- Handle by which a gripper holds a sludge scoop, and can lay it down and pick it up again. 12 a year.
- Origin: the handle's axis, which lies across the gripper.
- Jaws: two 90° vees that close on a 12 mm square standing on edge, over about 30 mm of width.
- Behind the handle, the closed jaws leave a passage 9.2 mm high and 10 mm wide.
- A fixed 5 mm pin crosses the gripper 40 mm behind the axis, parallel to the handle. A moving rod comes as near as 42.5 mm.
- Scoop cheeks: 2 mm plates with inner faces at ±17 mm, each with a 10 mm square hole on edge.
- Load: 100 N of drag at the scoop's lip, up to 121 mm from the axis.
- Wet alkaline sludge.

The drag makes 12.1 N m about the handle, far more than the vees can hold. A tang therefore reaches back and forks over the fixed pin, which takes 12.1 N m / 40 mm = 303 N.

The tang is 7.2 mm high, and 9.6 mm thick, as much as the passage lets by with play. It yields near 17 N m, above the drag's 12.1 N m. Its fork has a 5.2 mm slot with a flared mouth that finds the pin, and ends at 42.2 mm, just short of the rod.

The passage would let by a tang 8.4 mm high, which yields near 23 N m. But the 3.2 mm radius at its root would stand 0.09 mm into the jaws' edges, where the passage meets the vees, and keep the square from bedding in them. At 7.2 mm the radius ends 4.54 mm above the middle, below those edges at 4.6 mm.

The square ends measure 9.88 mm and pass the moment to the cheeks by shape. An M4 screw in each end only keeps the cheeks on. The ends stop 0.1 mm below the cheeks' outer faces, so the washers clamp.

Handle, tang and ends are milled from one block of 316, half from each side.

The part in FreeCAD (millimetres):

```python
"""Scoop bar. A square handle for the jaws' vees. Its forked tang sits on the frame's cross pin, and takes the drag's moment off the jaws."""

import math
import FreeCAD as App
import Part
from FreeCAD import Vector

PITCH = {1.6: 0.35, 2.5: 0.45, 3: 0.5, 4: 0.7, 5: 0.8, 6: 1, 8: 1.25, 10: 1.5}
ROD_PIN = (43, 4)
STROKE = 14
ROD_HEAD = (ROD_PIN[0] - 4.5, ROD_PIN[0] + 4.5)
PIVOT_PIN = 5
CROSS_PIN_X = ROD_HEAD[1] + STROKE + PIVOT_PIN / 2
BAR = 12
BAR_L = 34
BAR_X = 104
CHEEK_T = 2
TANG_T = 9.6
TANG_HALF = 3.6  # the radius at the tang's root ends below the jaws' edges, 4.6 from the middle
TANG_FORK = 6
BAR_SPIGOT = 10
BAR_PLAY = 0.12


def tapped(at, way, m, grip):
    """Blind threads for screws that enter by grip."""
    thread = round(grip + 1.5 * PITCH[m] + 0.1, 1)
    depth = round(thread + 1.5 * PITCH[m] + 0.15, 1)
    start, into = Vector(0, 0, at), Vector(0, 0, -way)
    core = Part.makeCylinder((m - PITCH[m]) / 2, depth, start, into)
    return core.fuse(Part.makeCylinder(m / 2, thread, start, into))


BAR_END = BAR_L / 2 + CHEEK_T - 0.1


def diamond(side, z0, z1):
    r = side / math.sqrt(2)
    wire = Part.makePolygon([Vector(r, 0, z0), Vector(0, r, z0), Vector(-r, 0, z0), Vector(0, -r, z0), Vector(r, 0, z0)])
    return Part.Face(wire).extrude(Vector(0, 0, z1 - z0))


corner, pin, mouth = BAR / math.sqrt(2), CROSS_PIN_X - BAR_X, PIVOT_PIN / 2 + 0.1
half = [(0, corner), (TANG_HALF - corner, TANG_HALF, 3.2), (pin + 12, TANG_HALF, 6), (pin + 5, TANG_FORK, 3), (pin - 2.2, TANG_FORK, 0.5),
    (pin - 2.2, TANG_FORK - 1.5), (pin - 0.3, mouth), (pin + 0.4, mouth)]

z = -TANG_T / 2
upper = [Vector(p[0], p[1], z) for p in half]
lower = [Vector(p[0], -p[1], z) for p in half[::-1]]
sides = Part.makePolygon([*lower, Vector(corner, 0, z), *upper])
seat = Part.Arc(upper[-1], Vector(pin + 0.4 + mouth, 0, z), lower[0]).toShape()
tang = Part.Face(Part.Wire([*sides.Edges, seat])).extrude(Vector(0, 0, TANG_T))
for x, y, *r in half:
    if r:
        edges = [e for e in tang.Edges
                 if abs(e.CenterOfMass.x - x) < 1e-3 and abs(abs(e.CenterOfMass.y) - y) < 1e-3 and abs(e.CenterOfMass.z) < 1e-3]
        tang = tang.makeFillet(r[0], edges)

bar = tang.fuse(diamond(BAR, -BAR_L / 2, BAR_L / 2)).removeSplitter()
bar = bar.fuse(diamond(BAR_SPIGOT - BAR_PLAY, -BAR_END, BAR_END)).removeSplitter()
for way in (1, -1):
    bar = bar.cut(tapped(way * BAR_END, way, 4, 9))

result = bar.removeSplitter()
Part.show(result)
```
